Four wires are soldered into the back of a small round circuit board at the output of a robot joint. Behind the board they bend, and they twist by up to half a turn each way. Keep that movement away from the solder.

The wires pass on a circle 4.8 across: two of 1.5 mm opposite each other, and two of 1.0 mm at 90° to them. The board covers a recess 18 across and 0.9 deep, whose floor is open inside 14 across. Two solder pegs, with 72 V between them, stand 0.3 out of the board's back, 5 mm from the centre; they must not touch the metal round them.

The part is slid down the stripped wire ends before the board goes on. It will see up to about 100 °C. We build 1,500 joints a year.

What is wanted is a soft clamp that also insulates and stands 100 °C, so I use a disc of silicone sheet, 17.6 across and 1 thick.

The recess is 0.9 deep, so the board squeezes the disc by 0.1 and holds it on a ledge 2 wide, of which the disc covers 1.8. No glue or screw is needed. The two pegs press into the part that spans the opening, where the rubber can give way, and it lies between them and the metal.

Each hole is 0.1 smaller than its wire: two of 1.4 and two of 0.9, on the 4.8 circle. The wires are gripped just behind the solder and do their bending beyond the disc.

The sheet is cut by laser. The holes are too fine for a steel-rule die, and a mould wouldn't pay for a flat disc.

The model, in CadQuery:

```python
"""Wire grommet. It grips the four wires behind the contact board, so that their bending doesn't reach the solder."""

import math
import cadquery as cq

GROMMET_D = 17.6
GROMMET_T = 1
GROMMET_GRIP = 0.1
DOME_R = 2.4
DOME_ANGLES = (135, 315, 45, 225)
POWER_WIRE_D = 1.5
BUS_WIRE_D = 1


def polar(r, angle):
    return r * math.cos(math.radians(angle)), r * math.sin(math.radians(angle))


WIRE_DS = [POWER_WIRE_D] * 2 + [BUS_WIRE_D] * 2
GROMMET_HOLES = [(*polar(DOME_R, -a), d - GROMMET_GRIP) for a, d in zip(DOME_ANGLES, WIRE_DS)]

disc = cq.Workplane("XY").circle(GROMMET_D / 2)
for x, y, hole in GROMMET_HOLES:
    disc = disc.moveTo(x, y).circle(hole / 2)

result = disc.extrude(GROMMET_T)
```
